- Supports a cloth filter in the bottom of a glass coffee funnel. The cloth, 0.5 mm thick, wraps over the plate and is tied underneath.
- Datum: the funnel's axis. The well is 63 mm across inside. Its floor is a cone, rising outward at 22 degrees from a central outlet of 13 mm bore.
- The cloth must be pressed on that floor all round, so that no grounds pass.
- A 3 mm pin at the centre pulls the plate down with 4.6 N.
- Water passes upward, then coffee downward, and the plate shouldn't throttle the outlet.
- If the cloth clogs, 0.3 bar presses on the whole plate from above.
- Boiling water, coffee, frequent washing; food contact.
- Yearly need: 50,000.

Clogging sets the thickness. Held at its edge, a solid disc of 30 mm radius and 0.8 mm thickness sees about 52 MPa under 0.3 bar. Twelve 6 mm holes on a 20 mm radius leave 43 % of the metal on that circle, so 120 MPa is a cautious limit. Stainless 304 yields at about 200 MPa and suits hot coffee.

With eight 4 mm holes on a 10 mm radius, the open area is 440 mm², over three times that of the outlet.

The plate is 60 mm across, which leaves room for the cloth in the 63 mm well. Its rim is drawn up to 3.3 mm, with a bend of 2.4 mm outside radius. That round edge presses the cloth on the conical floor without cutting it, and the rim stiffens the disc.

It is blanked, drawn and then pierced, so the holes stay round. The centre hole is 3.1 mm.

The model, in CadQuery:

```python
"""Filter plate."""

import cadquery as cq

PLATE_R = 30
PLATE_H = 3.3
PLATE_T, PLATE_EDGE = 0.8, 2.4  # bears 0.3 bar on a clogged cloth
PLATE_HOLES = [(10, 4, 8), (20, 6, 12)]  # pitch radius, diameter, count
PIN_HOLE = 3.1


# under the cloth
plate = (
    cq.Workplane("XY")
    .circle(PLATE_R)
    .extrude(PLATE_H)
    .faces("<Z")
    .edges()
    .fillet(PLATE_EDGE)
    .faces(">Z")
    .shell(-PLATE_T)
)
plate = plate.faces("<Z").workplane(origin=(0, 0, 0)).hole(PIN_HOLE)
for radius, d, count in PLATE_HOLES:
    plate = (
        plate.faces("<Z")
        .workplane(origin=(0, 0, 0))
        .polarArray(radius, 0, 360, count)
        .hole(d)
    )

result = plate
```
